A robot's turret turns on a fixed base. A still tube must lead the cables up through the middle of the greased waist drive and keep grease away from them.

- Heights are from the underside of the base's floor, where the tube is held by four M5 threads on a 72 mm circle. An O-ring lies there in a recess 60.4 mm across and 1.5 mm deep.
- The base's bore is 55 mm.
- Above it, a drive sleeve of 57 mm bore spins round the tube at up to about 1,100 rpm and must not touch it.
- A 55 x 68 x 8 lip seal in the turret runs on the tube from 116 to 124 mm up, at up to 35 rpm. The seal is already in place when the tube is pushed up through it from below.
- A 17 mm cable bundle twists inside through ±170°. Its connector inserts must also pass, so the bore should be as wide as possible.
- 1,500 a year.

The seal and the base's bore fix the outside at 55 mm, and the cables want all the room inside. I choose a 3 mm wall, which leaves a 49 mm bore and about 1 mm of air to the spinning sleeve. The tube carries almost no load, but the lip needs a smooth, round steel surface, so it is C45, turned from hollow bar, plunge-ground to Ra 0.2 to 0.8 where the lip runs, and blackened. The spiral that turning leaves would wear the lip and could carry grease past it. Rubbing speed is only π × 55 × 35 / 60,000 = 0.1 m/s, so I leave it unhardened.

A flange of 84 mm, 5 mm thick, covers the O-ring and takes four 5.5 mm holes. The tube rises 128 mm above it, 4 mm past the seal. A slim taper, 1 mm deep over the last 3 mm, opens the lip during assembly and begins just above its running band. Both ends of the bore are flared, so that the twisting bundle meets no sharp edge.

The model, in build123d:

```python
"""Cable tube. Z points up from the base's foot; the floor's underside, from which the brief gives heights, is at Z = 50."""

import math
from typing import NamedTuple
from build123d import *

FRONT = Vector(1, 0, 0)
LEFT = Vector(0, 1, 0)
DOWN = Vector(0, 0, -1)
CUT = Mode.SUBTRACT
PITCH = {3: 0.5, 4: 0.7, 5: 0.8, 6: 1, 8: 1.25, 10: 1.5, 12: 1.75, 16: 2}
CLEARANCE = {3: 3.4, 4: 4.5, 5: 5.5, 6: 6.6, 8: 9, 10: 11, 16: 18}
STOCK = 3
LEAD_IN = 0.5
RAMP, RAMP_ANGLE = 2.5, 20  # the lead-in of a bore that an O-ring enters


class Holes(NamedTuple):
    """Like holes, from points on a face that looks toward out. spot: diameter and height of a counterbore above them."""
    points: list
    out: Vector
    d: float
    depth: float
    kind: str = "drilled"  # or "tapped" (blind), "tapped through", "reamed", "passage" (it ends in the drill's point)
    spot: tuple = ()
    fine: float = 0  # the pitch of a fine thread

    @property
    def pitch(self):
        return self.fine or PITCH[self.d]


class Seat(NamedTuple):
    """A stepped bore from a point on a face: (diameter, depth) for each step. stock: the metal cleared above that face."""
    at: tuple
    out: Vector
    steps: list
    stock: float = STOCK + 1
    sealed: float = 0  # the diameter of the step that an O-ring enters


class Flat(NamedTuple):
    """A milled face or pocket floor: an outline on a plane, cleared to the height stock toward out."""
    on: Plane
    out: Vector
    circles: list
    stock: float = STOCK + 1


def facing(at, out, x_dir=None):
    """The plane through a point that looks toward out."""
    return Plane(at, x_dir=x_dir or (LEFT if abs(out.X) > 1e-6 else FRONT), z_dir=out)


def spread(plane, points):
    return [plane.from_local_coords(p[:2]) for p in points]


def polar(radius, degrees):
    return radius * math.cos(math.radians(degrees)), radius * math.sin(math.radians(degrees))


def bolt_circle(at, out, pitch_d, count, start=None):
    """Evenly spaced points, half a step off the axes unless start is given."""
    start = 180 / count if start is None else start
    return spread(facing(at, out), [polar(pitch_d / 2, start + k * 360 / count) for k in range(count)])


TUBE_SEAL = (55, 68, 8)
BASE_UNDER = 50
TUBE_D, TUBE_BORE, TUBE_TOP = TUBE_SEAL[0], 49, 178
TUBE_BOLTS = (72, 4)


def wrapped(circles):
    """The way of a band laid anticlockwise round circles (u, v, r): start, middle and end of the arc on each. A negative r is a hollow."""
    normals = [math.atan2(b[1] - a[1], b[0] - a[0]) - math.acos((a[2] - b[2]) / math.dist(a[:2], b[:2]))
               for a, b in zip(circles, circles[1:] + circles[:1])]
    arcs = []
    for k, (u, v, r) in enumerate(circles):
        sweep = (normals[k] - normals[k - 1]) % math.tau - (math.tau if r < 0 else 0)
        arcs.append([(u + r * math.cos(normals[k - 1] + f * sweep), v + r * math.sin(normals[k - 1] + f * sweep)) for f in (0, 0.5, 1)])
    return arcs


def outline(circles, on=Plane.XY):
    """A sketch of arcs joined by their tangents."""
    arcs = wrapped(circles)
    with BuildSketch(on) as sketch:
        with BuildLine():
            for arc, following in zip(arcs, arcs[1:] + arcs[:1]):
                ThreePointArc(*arc)
                Line(arc[2], following[0])
        make_face()
    return sketch.sketch


def polygon(points, on=Plane.XY):
    """A sketch through points (u, v), rounded where one has a radius as well."""
    with BuildSketch(on) as sketch:
        with BuildLine():
            Polyline(*(p[:2] for p in points), close=True)
        make_face()
        for u, v, r in (p for p in points if len(p) == 3):
            fillet(sketch.vertices().sort_by_distance((u, v, 0))[0], r)
    return sketch.sketch


def turn(profile, on=Plane.XY, mode=Mode.ADD):
    """Revolves a half section (radius, height) about the plane's normal."""
    revolve(polygon(profile, Plane(on.origin, x_dir=on.x_dir, z_dir=-on.y_dir)), Axis(on.origin, on.z_dir), mode=mode)


def pad(circles, on, out, height, taper=0, mode=Mode.ADD):
    """Extrudes an outline toward out; it narrows by the draft angle taper."""
    face = outline(circles, on).face()
    extrude(face if face.normal_at().dot(out) > 0 else -face, height, taper=taper, mode=mode)


def cut_profile(cut):
    """The half section of what a seat or a hole takes away."""
    if isinstance(cut, Seat):
        points, top = [(0, cut.stock)], cut.stock
        for d, depth in cut.steps:
            wide, deep = (RAMP * math.tan(math.radians(RAMP_ANGLE)), RAMP) if d == cut.sealed else (LEAD_IN, LEAD_IN)
            points += [(d / 2 + wide, top), (d / 2, top - deep)] if depth and depth + top > 2 * LEAD_IN else [(d / 2, top)]
            points.append((d / 2, top := -depth))
        return points + [(0, top)]
    points = [(0, cut.spot[1]), (cut.spot[0] / 2, cut.spot[1]), (cut.spot[0] / 2, 0)] if cut.spot else [(0, 0)]
    points += [(cut.d / 2, 0), (cut.d / 2, -cut.depth)]
    if cut.kind != "tapped":
        return points + [(0, -cut.depth - 0.3 * cut.d * (cut.kind == "passage"))]
    core, bottom = (cut.d - cut.pitch) / 2, -cut.depth - 3 * cut.pitch
    return points + [(core, -cut.depth), (core, bottom), (0, bottom - 0.36 * core)]


def cutter(cut):
    with BuildPart() as tool:
        turn(cut_profile(cut), Plane.XY.rotated((0, 0, 10)))
    return tool.part


def machine(*cuts):
    """Cuts faces, seats and holes from the piece in hand."""
    for cut in cuts:
        if isinstance(cut, Flat):
            pad(cut.circles, cut.on, cut.out, cut.stock, mode=CUT)
        else:
            tool = cutter(cut)
            add([facing(at, cut.out).location * tool for at in ([cut.at] if isinstance(cut, Seat) else cut.points)], mode=CUT, clean=False)


CABLE_TUBE = [(TUBE_BORE / 2 + 3, BASE_UNDER - 5), (41.5, BASE_UNDER - 5), (42, BASE_UNDER - 4.5), (42, BASE_UNDER), (TUBE_D / 2 - 0.02, BASE_UNDER),
              (TUBE_D / 2 - 0.02, TUBE_TOP - 3), (TUBE_D / 2 - 1, TUBE_TOP), (TUBE_BORE / 2 + 1, TUBE_TOP), (TUBE_BORE / 2, TUBE_TOP - 2),
              (TUBE_BORE / 2, BASE_UNDER - 2)]
CABLE_TUBE_CUTS = [Holes(bolt_circle((0, 0, BASE_UNDER - 5), DOWN, *TUBE_BOLTS), DOWN, CLEARANCE[5], 5)]

with BuildPart() as tube:
    turn(CABLE_TUBE)
    machine(*CABLE_TUBE_CUTS)

result = tube.part
```
